A benchtop thermal cycler cools its heat sink with one fan. This part holds the fan and leads its air past the sink to the rear. In mm: x from the middle, y forward from the rear face, z up from the bench.

- Fan: 120 × 120 × 38, 330 g, blows up; top at z 124.5, centre at y 222, holes of 4.5 at ±52.5.
- Users lift the sink out. A 12 mm finger mustn't then reach the blades.
- Sink: x ±97, y 148 to 296, fin tips at z 130.
- Chassis walls: inner faces at x ±140.5; holes of 4.5 at y 70 and 275, z 141.
- Rear shield: y 8 to 9.5; its flanges line the walls to y 39, x ±139.
- Deck underside: z 193.
- Keep warm air from the electronics beyond y 310. A board tongue with foam on top (x ±47, z 184 to 196) crosses to them and lifts out with the sink.
- 3,000 a year.

Fan mount, finger guard and air channel can be one piece of sheet. I use 1.5 mm steel DC01, punched on a turret and bent, which needs no dies of its own.

The floor lies on the fan's top face and the fan hangs below. Over it I punch 69 square holes of 11 mm at 12.5 mm pitch. A 12 mm finger can't enter, and 11² / 12.5² = 77% of the grid stays open.

The front edge turns up to 0.5 mm below the deck and shuts the warm air off from the electronics. A notch 97 mm wide, open at the top, lets the board's tongue drop in with 1.5 mm on each side, and the tongue's foam fills most of the notch.

Two low side flanges carry four M4 threads, formed as collars in the sheet, so the screws go in from outside without nuts. The flanges start at y 41, and behind that the floor narrows to 273 mm, to clear the shield. Zinc plating, passivated black, follows the bending and so covers the cut edges.

CAD program (CadQuery, mm):

```python
"""Duct."""

import cadquery as cq

T, COLLAR = 1.5, 1.3
SIDE = 142
DECK = 194.5
BLOCK_Y = 222
DUCT_Z = 124.5
DUCT_END = BLOCK_Y + 83
FAN_HOLES = 52.5
SHIELD_Y = 8
DUCT_SPOTS = [(70, 141), (275, 141)]
TONGUE = (47, 114)
SINK_Z = 183

x, inner = SIDE - T, SIDE - 5.5
grid = [(12.5 * i, BLOCK_Y + 12.5 * j) for i in range(-4, 5) for j in range(-4, 5) if i * i + j * j < 21]

# Floor and side walls
channel = (
    cq.Workplane("XZ", origin=(0, DUCT_END - 7, 0))
    .moveTo(-x, 150)
    .lineTo(-x, DUCT_Z + 2 * T)
    .tangentArcPoint((2 * T, -2 * T))
    .lineTo(x - 2 * T, DUCT_Z)
    .tangentArcPoint((2 * T, 2 * T))
    .lineTo(x, 150)
    .lineTo(x - T, 150)
    .lineTo(x - T, DUCT_Z + 2 * T)
    .tangentArcPoint((-T, -T))
    .lineTo(2 * T - x, DUCT_Z + T)
    .tangentArcPoint((-T, T))
    .lineTo(T - x, 150)
    .close()
    .extrude(DUCT_END - 48)
)

# Floor, running on to the rear, and front wall
rear = (
    cq.Workplane("YZ")
    .moveTo(SHIELD_Y + 2, DUCT_Z)
    .lineTo(DUCT_END - T, DUCT_Z)
    .tangentArcPoint((2 * T, 2 * T))
    .lineTo(DUCT_END + T, DECK - 2)
    .lineTo(DUCT_END, DECK - 2)
    .lineTo(DUCT_END, DUCT_Z + 2 * T)
    .tangentArcPoint((-T, -T))
    .lineTo(SHIELD_Y + 2, DUCT_Z + T)
    .close()
    .extrude(inner, both=True)
)
wall = cq.Workplane("XY", origin=(0, DUCT_END, DUCT_Z + 8)).box(
    2 * (SIDE - 2), T, DECK - 2 - (DUCT_Z + 8), centered=(True, False, False)
)
notch = cq.Workplane("XY", origin=(0, DUCT_END, SINK_Z)).box(
    2 * (TONGUE[0] + 1.5), T, DECK - SINK_Z, centered=(True, False, False)
)

# finger guard over the fan
guard = cq.Workplane("XY", origin=(0, 0, DUCT_Z)).pushPoints(grid).rect(11, 11).extrude(T)
fan_screws = (
    cq.Workplane("XY", origin=(0, BLOCK_Y, DUCT_Z))
    .rect(2 * FAN_HOLES, 2 * FAN_HOLES, forConstruction=True)
    .vertices()
    .circle(4.5 / 2)
    .extrude(T)
)

# Extruded and tapped holes in sheet, from its plain face.
collars = (
    cq.Workplane("YZ", origin=(x, 0, 0))
    .pushPoints(DUCT_SPOTS)
    .circle((4 + T) / 2)
    .extrude(-(T + COLLAR))
)
bores = cq.Workplane("YZ").pushPoints(DUCT_SPOTS).circle(4 / 2).extrude(SIDE, both=True)

result = (
    channel.union(rear)
    .union(wall)
    .cut(notch)
    .cut(guard)
    .cut(fan_screws)
    .union(collars)
    .union(collars.mirror("YZ"))
    .cut(bores)
)
```
